Each thumb stick of a radio controller moves in a fixed, shiny cover that hides the mechanism and takes knocks. Datum: the stick's axis, with z measured from the controller's underside.

- The stick pivots at z = 28.2 and tilts 25 degrees each way about two level axes. Its neck is 5.2 mm thick. A ball-shaped skirt of 13.4 mm radius moves with it and needs clearance. The skirt's wall is 1.1 mm, and its rim lies 78 degrees from the stick.
- The deck is 28.6 to 30.5 mm high. It has a round recess of 16.8 mm radius down to z = 29.9, a central opening of 13.8 mm radius, and four 1.85 mm holes at 15.8 mm radius.
- Thumbs press on the cover, and the controller may land on it from 0.75 m. It must not come off or rattle.
- No fastener may show from above.
- Two controls per set: 200,000 a year.

A push or a fall should go straight into the deck, so the dome's foot stands on the recess's ledge at z = 29.9. Four studs of 1.6 mm only hold it down. They pass through the deck and are heat-staked into heads of 2.8 mm beneath, so nothing shows above. A formed head could not pass its 1.85 mm hole, so the studs are moulded plain and stand out 2.5 mm below the deck, enough to fill heads 0.8 mm high.

It is moulded in ABS, which takes a gloss from a polished cavity and softens cleanly for staking. The wall is 1.2 mm. The outside is a sphere of 19.3 mm radius that turns down into an upright rim 33.2 mm across.

The window is a rounded square of 18.4 mm, because two tilting axes sweep a square and not a circle. With one axis at its end, the neck clears the edge by about 0.5 mm; with both, it clears the corner by about 0.4 mm. This needs the window's corner radius of 3.5 mm. A radius of 4.5 mm leaves only 0.1 to 0.2 mm; the studs' play of 0.125 mm in their holes, with that of the case and the stick's board, can use this up, and the neck then rubs. The skirt passes 0.9 mm below the window's sides, close enough to hide the mechanism without rubbing while one axis is tilted. With both at their ends the stick leans 35 degrees, and the skirt's rim stops 2.4 mm short of the window's far corner, which bares the mechanism there. The dome can't close this gap, because the neck needs the corner when it leans the other way. The controller's designer is therefore asked for a matt black disc of 23 mm, 0.3 mm thick, with a 10 mm hole for the stick. It is stuck on top of the stick's mechanism at z = 31 before the skirt goes on, and clears the skirt's inside by 0.4 mm. From straight above, the gap then shows the disc. A slanting look still gets past the disc's edge to the circuit board, or through its hole to the stick's gimbal ring, so both are asked for in black too.

The model, in CadQuery, shows the dome as moulded, before its studs are staked:

```python
"""Dome. As moulded, with plain studs that are heat-staked under the deck."""

import math
import cadquery as cq

DRAFT = 1
TX_TOP = 30.5
TX_WALL = 1.9
TX_UNDER = TX_TOP - TX_WALL
DOME_R, DOME_CENTRE_Z, DOME_RIM_R, DOME_RIM_Z, DOME_WALL = 19.3, 23.6, 16.6, 33.4, 1.2
DOME_WINDOW = 18.4
DOME_WINDOW_R = 3.5  # leaves the neck about 0.4 with both axes at their ends
DOME_SHOULDER = 0.9
DOME_SEAT_Z = 29.9
STUDS = 4
STUD_R = 15.8
STUD_D = 1.6
STUD_END = 2.5  # stands out below the deck, to fill a head of 2.8 x 0.8


def level(z):
    return cq.Workplane("XY", origin=(0, 0, z))


def on_sphere(radius, angle):
    """Profile point on a sphere of the dome, at an angle from its axis."""
    return (radius * math.sin(angle), DOME_CENTRE_Z + radius * math.cos(angle))


def dome_body():
    inner_r, inner_rim = DOME_R - DOME_WALL, DOME_RIM_R - DOME_WALL
    angle = math.asin((inner_rim - 0.6) / inner_r)
    room = (
        cq.Workplane("XZ")
        .moveTo(*on_sphere(inner_r, angle))
        .lineTo(inner_rim - 0.05, DOME_RIM_Z - 0.8)
        .lineTo(inner_rim, DOME_SEAT_Z)
        .lineTo(0, DOME_SEAT_Z)
        .lineTo(0, DOME_CENTRE_Z + inner_r)
        .threePointArc(on_sphere(inner_r, angle / 2), on_sphere(inner_r, angle))
        .close()
        .revolve(360, (0, 0, 0), (0, 1, 0))
    )
    # a boss over each stud
    bosses = (
        level(DOME_SEAT_Z)
        .polarArray(STUD_R, 0, 360, STUDS)
        .circle(STUD_D / 2 + 0.05)
        .extrude(DOME_RIM_Z + 2 - DOME_SEAT_Z, taper=-DRAFT)
    )
    room = room.cut(bosses)

    angle = math.asin((DOME_RIM_R - DOME_SHOULDER) / DOME_R)
    window = (
        level(TX_TOP)
        .rect(DOME_WINDOW, DOME_WINDOW)
        .extrude(DOME_R)
        .edges("|Z")
        .fillet(DOME_WINDOW_R)
    )
    return (
        cq.Workplane("XZ")
        .moveTo(0, DOME_CENTRE_Z + DOME_R)
        .lineTo(0, DOME_SEAT_Z)
        .lineTo(DOME_RIM_R + 0.05, DOME_SEAT_Z)
        .lineTo(DOME_RIM_R - 0.05, DOME_RIM_Z)
        .tangentArcPoint(on_sphere(DOME_R, angle), relative=False)
        .threePointArc(on_sphere(DOME_R, angle / 2), (0, DOME_CENTRE_Z + DOME_R))
        .close()
        .revolve(360, (0, 0, 0), (0, 1, 0))
        .cut(room)
        .cut(window)
    )


studs = (
    level(TX_UNDER - STUD_END)
    .polarArray(STUD_R, 0, 360, STUDS)
    .circle(STUD_D / 2)
    .extrude(DOME_SEAT_Z - TX_UNDER + STUD_END)
)

result = dome_body().union(studs)
```
